When the two halves of a stovetop coffee maker are screwed together, this ring must keep steam at up to 3.5 bar, the most at which the safety valve may open, from leaking out and from slipping round the coffee. It has to match common spares of 57 x 73 x 4 mm. Below the flat seat that backs it, the boiler's round lip, 68 mm across its crest, comes up to 3.4 mm and a funnel rim, 63 to 65 mm across, to 3.45 mm; a filter with a flat edge, 66 mm across and 0.5 mm thick, lies between ring and seat. A bead 71.5 mm across inside must hold the ring up when the pot is open, though it can be picked out for cleaning. Users close the pot by hand, and 50,000 rings are needed a year.

Hand closing calls for a soft ring, and steam and coffee call for one that stands heat and suits food. I choose food-grade silicone of 40 Shore A, compression moulded.

The outside sizes follow the spares. At 4 mm thick in a 3.4 mm gap, the ring is squeezed 0.6 / 4 = 15% under the lip when fully closed. The funnel's rim meets the same lower face almost at once, so one ring closes both leaks.

On top, a rebate 66.6 mm across and 0.6 mm deep takes the filter's edge. Outside it, 2.7 mm of ring reaches the seat directly, opposite the lip, and seals round the filter.

The ring is 0.75 mm a side larger than the bead and soft enough to spring past it. A 0.5 mm radius on the upper outer edge leads it in. The mould parts at the underside, so flash stands at the edges and not across the sealing face.

The part in FreeCAD (millimetres):

```python
"""Gasket, with its underside at z = 0 and the seat above it."""

import FreeCAD as App
import Part
from FreeCAD import Vector

GASKET_IN, GASKET_OUT, GASKET_T = 28.5, 36.5, 4  # 40 Shore A
SEAT_SQUEEZE = 0.1
FILTER_R = 33
PLATE_T = 0.5  # the filter's thickness

gasket = Part.makeCylinder(GASKET_OUT, GASKET_T)
top_edges = [e for e in gasket.Edges if e.BoundBox.ZMin > GASKET_T - 0.01]
gasket = gasket.makeFillet(0.5, top_edges)

bore = Part.makeCylinder(GASKET_IN, GASKET_T + 2, Vector(0, 0, -1))
# rebate for the filter's flange
rebate_depth = PLATE_T + SEAT_SQUEEZE
rebate = Part.makeCylinder(
    FILTER_R + 0.3, rebate_depth + 1, Vector(0, 0, GASKET_T - rebate_depth)
)
gasket = gasket.cut(bore).cut(rebate)

result = gasket
Part.show(result)
```
